A toy robot's chassis is a sandwich: one of these plates lies under two side bricks and another on top of them, carrying motors and a battery unit. From the plate's centre, studs 4.9 mm across and 1.7 high stand on an 8 mm grid, eight by four, 3.2 mm above the underside, and the underside must grip the same studs on the same grid; the side bricks are 7.8 wide with their middles 12 mm either side of the long centre line, and other pieces may stand next to the plate, so it has 64 x 32 mm of room. A child presses it on and pulls it off by hand, may lean on the middle with 20 N, and we need 60,000 a year.

Studs need a stiff plastic that moulds accurately and springs a little, so this is injection-moulded ABS, parted at the underside. Each side stands back 0.1 mm from the grid, which makes it 63.8 x 31.8.

The grip comes from 6.43 mm tubes between the studs and 0.6 mm ribs on the walls. Together they leave 4.88 mm for a 4.9 mm stud. Thin ribs yield where a flat wall would jam.

Walls and roof are both 1.2 mm. A solid stud would be a thick lump that sinks, so each is cored from below by a 2.6 mm dimple, leaving 1.2 mm at its top.

The side bricks leave a 16.2 mm span. With 20 N in its middle the moment is 20 x 16.2 / 4 = 81 N mm; carried by 32 mm of the roof alone, that is about 11 MPa, well within ABS.

CAD program (build123d, mm):

```python
"""Chassis plate."""

import math
from build123d import *

PITCH = 8
GAP = 0.1  # each face stands back from the grid
PLATE_H = 3.2
STUD_D = 4.9
STUD_H = 1.7
STUD_EDGE = 0.2
STUD_GRIP = 0.02  # on the diameter; gripping faces are moulded to 0.01 either way
CLUTCH_D = STUD_D - STUD_GRIP  # the room that ribs and tubes leave for a stud
CLUTCH_H = 2
CLUTCH_RIB = 0.6
WALL = 1.2
TUBE_D = PITCH * math.sqrt(2) - CLUTCH_D
TUBE_BORE = 4.4
UNDER_PIN_D = PITCH - CLUTCH_D
DIMPLE_D = 2.6  # cores a stud from below
DRAFT = 0.5
CHASSIS_STUDS = (8, 4)
ON_FLOOR = (Align.CENTER, Align.CENTER, Align.MIN)


def level(z):
    return Plane.XY.offset(z)


def span(studs):
    return studs * PITCH - 2 * GAP


def grid(nx, ny):
    return [((i - (nx - 1) / 2) * PITCH, (j - (ny - 1) / 2) * PITCH) for i in range(nx) for j in range(ny)]


def stud():
    with BuildPart() as part:
        Cylinder(STUD_D / 2, STUD_H, align=ON_FLOOR)
        fillet(part.edges().sort_by(Axis.Z)[-1], STUD_EDGE)
    return part.part


def clutch_room(nx, ny, depth, corner=0):
    """The room under a studded piece: its tubes and the thin ribs on its walls grip the studs below."""
    with BuildPart() as room:
        with BuildSketch() as outline:
            Rectangle(span(nx) - 2 * WALL, span(ny) - 2 * WALL)
            if corner:
                fillet(outline.vertices(), corner)
            with Locations(*[(x, side * (ny * PITCH + CLUTCH_D) / 2) for x, _ in grid(nx, 1) for side in (-1, 1)]):
                Rectangle(CLUTCH_RIB, PITCH, mode=Mode.SUBTRACT)
            with Locations(*[(side * (nx * PITCH + CLUTCH_D) / 2, y) for _, y in grid(1, ny) for side in (-1, 1)]):
                Rectangle(PITCH, CLUTCH_RIB, mode=Mode.SUBTRACT)
            if ny > 1:
                with Locations(*grid(nx - 1, ny - 1)):
                    Circle(TUBE_D / 2, mode=Mode.SUBTRACT)
                    Circle(TUBE_BORE / 2)
            else:
                with Locations(*grid(nx - 1, 1)):
                    Circle(UNDER_PIN_D / 2, mode=Mode.SUBTRACT)
        extrude(amount=depth)
    return room.part


def plate(nx, ny):
    with BuildPart() as part:
        with BuildSketch():
            Rectangle(span(nx), span(ny))
        extrude(amount=PLATE_H, taper=DRAFT)
        add(clutch_room(nx, ny, CLUTCH_H), mode=Mode.SUBTRACT)
        with Locations(level(PLATE_H)), Locations(*grid(nx, ny)):
            add(stud())
        with Locations(level(CLUTCH_H)), Locations(*grid(nx, ny)):
            Cone(DIMPLE_D / 2, DIMPLE_D / 2 - 0.2, STUD_H, align=ON_FLOOR, mode=Mode.SUBTRACT)
    return part.part


result = plate(*CHASSIS_STUDS)
```
